- Holds a board camera behind the front wall of a small rover, and gives the window frame's screws something to pull on.
- Datum: middle of this part's front face, which lies on the wall's inside; z forward.
- From the front, four M4 screws arrive at x = ±18.5, y = ±9.25 and reach 8 mm in.
- Camera: 32 mm square board with M2 × 6 screws on a 28 mm square, through 1.6 mm of board. The lens mount is 16 mm across; the lens ends 18.5 mm in front of the board and must reach z = 2.5. Parts on the board's face need 2.5 mm of room in a cross 23 mm wide.
- Motors stand 18.7 mm behind the datum, from 17 to 53 mm to either side. The wall is 50 mm high inside, but bevelled above and below: only the middle 34.7 mm is flat.
- Kerb drops must not shift the picture. 200 a year.

The lens position fixes the depth: 18.5 - 2.5 = 16 mm from wall to board. That also stays in front of the motors. A solid block of that depth is stiff and can be threaded from both sides, so it is milled from 6061-T6 bar and anodised.

The outline is 46 × 34 mm with 3 mm corners, enough to surround both screw patterns. A 22 mm bore clears the 16 mm lens mount by 3 mm all round.

At the back, two crossing channels 23 mm wide and 2.5 mm deep make room for the board's parts. They leave four corner pads, each with an M2 thread 5.5 mm deep for the 4.4 mm of screw that arrives.

The M4 threads are 9.5 mm deep and blind. With their tap drill they end 2.25 mm short of the channel. The two sets of holes overlap in depth, but 3.9 mm of metal remains between them.

The part in CadQuery (millimetres):

```python
"""Camera mount. Takes the bezel's screws at z = 0 and carries the camera on four pads at its back."""

import cadquery as cq

PITCH = {2: 0.4, 2.5: 0.45, 4: 0.7, 5: 0.8}  # coarse threads
RUN_OUT = 2.5  # pitches of tap drill under a blind thread
BEZEL_SCREWS = (37, 18.5)
MOUNT_W, MOUNT_H, MOUNT_T, MOUNT_R, MOUNT_BORE, MOUNT_THREAD_L = 46, 34, 16, 3, 22, 9.5
CHANNEL_W, CHANNEL_DEPTH = 23, 2.5  # room for the parts on the camera's board
CAMERA_HOLES = 28
CAMERA_THREAD_L = 5.5


def tapped_holes(part, plane, spacing, d, depth):
    part = part.copyWorkplane(plane).rarray(*spacing, 2, 2).hole(d, depth)
    return (
        part.copyWorkplane(plane)
        .rarray(*spacing, 2, 2)
        .hole(d - PITCH[d], depth + RUN_OUT * PITCH[d])
    )


front = cq.Workplane("XY")
back = cq.Workplane("YX", origin=(0, 0, -MOUNT_T))  # faces away from the bezel

mount = (
    cq.Workplane("XY")
    .rect(MOUNT_W, MOUNT_H)
    .extrude(-MOUNT_T)
    .edges("|Z")
    .fillet(MOUNT_R)
    .faces(">Z")
    .workplane()
    .hole(MOUNT_BORE)
)

channels = (
    cq.Workplane("XY", origin=(0, 0, -MOUNT_T))
    .rect(MOUNT_W, CHANNEL_W)
    .extrude(CHANNEL_DEPTH)
    .union(
        cq.Workplane("XY", origin=(0, 0, -MOUNT_T))
        .rect(CHANNEL_W, MOUNT_H)
        .extrude(CHANNEL_DEPTH)
    )
)
mount = mount.cut(channels)

mount = tapped_holes(mount, front, BEZEL_SCREWS, 4, MOUNT_THREAD_L)
mount = tapped_holes(mount, back, (CAMERA_HOLES, CAMERA_HOLES), 2, CAMERA_THREAD_L)

result = mount
```
